- Needed: 100,000 a year, two per bolt cutter. Each is the pivot on which one jaw rocks.
- Datum: the outer face of the upper strap; depths run down from it.
- Upper strap: 0 to 4.5 mm. Jaw: 6 mm thick, in the gap from 4.5 to 10.6 mm. Lower strap: 10.6 to 15.1 mm. All bores are 8 mm.
- Below comes a washer, 1.6 mm thick with a 6.4 mm bore, and an M6 lock nut up to 7 mm high.
- The nut is tightened to about 4 N·m with one spanner from below; nothing holds the top.
- Tightening must not pinch the jaw, which needs about 0.1 mm of end play.
- The jaw presses sideways with 12.9 kN, shared by the two straps.
- Oiled now and then, used outdoors.

The jaw loads the middle and the straps hold both ends, so the bolt works in double shear and bends. Half of 12.9 kN at a lever of 3.8 mm is 24 N·m, which puts 505 MPa on a 7.9 mm shank. Boron steel 23MnB4 at 38 HRC has about 1,200 MPa, and it can be cold headed with a rolled thread.

The plain shank is 15.1 mm long and ends in a shoulder. The washer is clamped against that shoulder and not against the strap, so the 0.1 mm of play stays however hard the nut is turned. A 1 mm undercut lets the thread start clear of the shoulder.

Nothing holds the top, so the first 4 mm under the head carries an 8.2 mm knurl that is pressed into the upper strap. The head then needs no flats and can be a low disc, 12.5 × 2.5 mm. At 25 mm the M6 end stands at least 1.3 mm out of the nut.

CAD program (FreeCAD, mm):

```python
"""Strap bolt."""

import FreeCAD as App
import Part
from FreeCAD import Vector

PIVOT_D, PLAY = 8, 0.1  # bores of the five pivots
JAW_T = 6
STRAP_T = 4.5
STRAP_Z = (JAW_T + PLAY) / 2
THREAD = 6
BUTTON_D, BUTTON_H, BUTTON_EDGE = 12.5, 2.5, 0.8
KNURL_D, KNURL_L = 8.2, 4  # keeps a strap bolt from turning in the top strap
STRAP_GRIP = 2 * (STRAP_Z + STRAP_T)
STRAP_BOLT_L = 25
SHOULDER_EDGE, UNDERCUT_D, UNDERCUT_L = 0.2, 4.4, 1  # each nut is tightened against its bolt's shoulder, so the pivot stays free


def turned(profile):
    """A round piece about z, from its (radius, z) corners."""
    points = [Vector(r, 0, z) for r, z in profile]
    face = Part.Face(Part.makePolygon(points + points[:1]))
    return face.revolve(Vector(0, 0, 0), Vector(0, 0, 1), 360)


def shank(plain, length):
    """A pivot's shank under its head: the plain bearing with its shoulder, an undercut, then the M6 thread."""
    r = (PIVOT_D - PLAY) / 2
    thread = [(0, -length), (THREAD / 2 - 0.6, -length), (THREAD / 2, 0.6 - length), (THREAD / 2, -plain - UNDERCUT_L)]
    undercut = [(UNDERCUT_D / 2, -plain - UNDERCUT_L), (UNDERCUT_D / 2, -plain)]
    return turned([*thread, *undercut, (r - SHOULDER_EDGE, -plain), (r, SHOULDER_EDGE - plain), (r, 0), (0, 0)])


button = Part.makeCylinder(BUTTON_D / 2, BUTTON_H)
button = button.makeFillet(BUTTON_EDGE, [e for e in button.Edges if e.BoundBox.ZMin > BUTTON_H - 0.01])
knurl = Part.makeCylinder(KNURL_D / 2, KNURL_L, Vector(0, 0, -KNURL_L))
bolt = button.fuse(knurl).fuse(shank(STRAP_GRIP, STRAP_BOLT_L)).removeSplitter()

result = bolt
Part.show(result)
```
